Two of these sit side by side, 2.54 mm apart, in a plastic wall; that makes 20,000 a year. Each links a spring socket in front to a resistor behind and is rated 1 A.

The datum is the wall's rear face. The wall is 3.8 thick, with a slot 0.85 wide and 0.64 high for each pin, loaded from behind. In front, the pin must stand 4.5 out of the wall as a 0.64 square post. The socket's two leaves, 0.37 apart, ride up its end and wipe on its upper and lower faces.

Behind, a resistor lead 0.5 thick lies on the pin's flat face, starting 2.7 from the wall; the resistor's body begins at 5.3. The pin must stay put against the socket's drag, a newton or two in either direction, and while it is being soldered.

I blank it from 0.64 mm brass strip (C260), so the upper and lower faces are the rolled ones. They are smoother than a sheared edge, and the leaves wipe on them. The tip is brought in by 0.15 mm a side over 0.5 mm to spread the leaves gently.

In the wall the shank is 0.8 mm wide, with two pairs of barbs 1.15 mm across. They bite 0.15 mm into each side of the slot and resist the push of mating. A shoulder 1.7 mm wide seats on the wall's rear face. It takes the pull of unmating and is where the assembly tool presses; 0.84 mm remains between neighbours.

Behind it a tag runs on for 3.7 mm, which gives the resistor lead 2 mm to be soldered along. Tumbling removes burrs, and tin over nickel takes the solder.

The model, in CadQuery:

```python
"""Pin, its point towards -X. The datum, the wall's rear face, is at x = SEAT_X."""

import cadquery as cq

POST = 0.64
SNOUT_L = 8
SEAT_X = 11.8
POST_X, POST_POINT, COIN, SHANK_W, STOP_W, STOP_L, TAG_L = 3.5, 0.5, 0.15, 0.8, 1.7, 1, 3.7
SEAT_W, INTERFERENCE, BARB_L = 0.85, 0.3, 1.2  # the barbs are pressed into their seat


def pin_outline():
    """Point, post, two barbs, the shoulder that is pressed home, and solder tag."""
    root, crest = SHANK_W / 2, (SEAT_W + INTERFERENCE) / 2
    barb = [(-BARB_L / 2, root), (0, crest), (BARB_L / 3, crest), (BARB_L / 3, root)]
    barbs = [(SEAT_X - k * BARB_L + x, y) for k in (2, 1) for x, y in barb]
    half = [(POST_X, POST / 2 - COIN), (POST_X + POST_POINT, POST / 2), (SNOUT_L, POST / 2), *barbs, (SEAT_X, root), (SEAT_X, STOP_W / 2),
            (SEAT_X + STOP_L, STOP_W / 2), (SEAT_X + STOP_L, root), (SEAT_X + STOP_L + TAG_L, root)]
    return [(x, -y) for x, y in half] + half[::-1]


part = cq.Workplane("XY").polyline(pin_outline()).close().extrude(POST / 2, both=True)

# the rolled faces, on which the leaves wipe, are coined to a point
coin = (
    cq.Workplane("XZ")
    .polyline([(POST_X, POST / 2 - COIN), (POST_X + POST_POINT, POST / 2), (POST_X, POST / 2)])
    .close()
    .extrude(POST, both=True)
)

result = part.cut(coin).cut(coin.mirror("XY"))
```
